- Cross member under the rear of a ball hopper's floor. The floor is 21 stainless tubes of 12 × 1 mm, welded on top of this part.
- Datum: the hopper's middle. The stainless side plates stand 1,018 mm apart inside, and the part is welded between them.
- An M6 screw through each side plate holds it on its axis during welding.
- Two struts, 3 mm thick, hang it from a beam above, at 165 mm left and right.
- Room: 22 mm below the tubes, before the side plates end.
- Load: half of 442 N of balls, doubled for bumps, spread along it.
- Wet balls and fertiliser. 150 a year.

Stock square tube, 20 × 20 × 2 mm in 304, does this job with a saw cut at each end. It offers the floor tubes a flat top to weld to, in the same metal, and fits the 22 mm of room. The hollow end, 16 mm square inside, takes a standard drive-in M6 insert for the locating screw.

The load is 442 / 1,018 = 0.43 N/mm. The struts cut the longest span to 344 mm, so the bending is about 0.43 × 344² / 10 = 5.1 N m, or 7 MPa on a section modulus of about 725 mm³. Strength is plentiful; the 2 mm wall is there for 21 welds on one side.

Once its ends are welded shut, hot air needs a way out. A 4 mm hole in the middle of the underside vents it and later drains it.

The part in FreeCAD (millimetres):

```python
"""Sill."""

import FreeCAD as App
import Part
from FreeCAD import Vector

HOPPER_X = 509  # inside of the side plates
SILL = 20
SILL_WALL = 2


def bore(shape, places, d, depth, above=0.5):
    """Cuts holes that run down from each place."""
    for place in places:
        shape = shape.cut(Part.makeCylinder(d / 2, depth + above, place - Vector(0, 0, depth)))
    return shape


def rounded_bar(length, w, h, r):
    """A bar along x, centred on the origin, with its long edges rounded."""
    bar = Part.makeBox(length, w, h, Vector(-length / 2, -w / 2, -h / 2))
    return bar.makeFillet(r, [e for e in bar.Edges if e.BoundBox.XLength > length / 2])


w = SILL
h = SILL
wall = SILL_WALL
length = 2 * HOPPER_X

tube = rounded_bar(length, w, h, wall + 1)
tube = tube.cut(rounded_bar(length, w - 2 * wall, h - 2 * wall, 1))
tube = bore(tube, [Vector(0, 0, -h / 2 + wall)], 4, wall)  # vents the tube for welding

result = tube
Part.show(result)
```
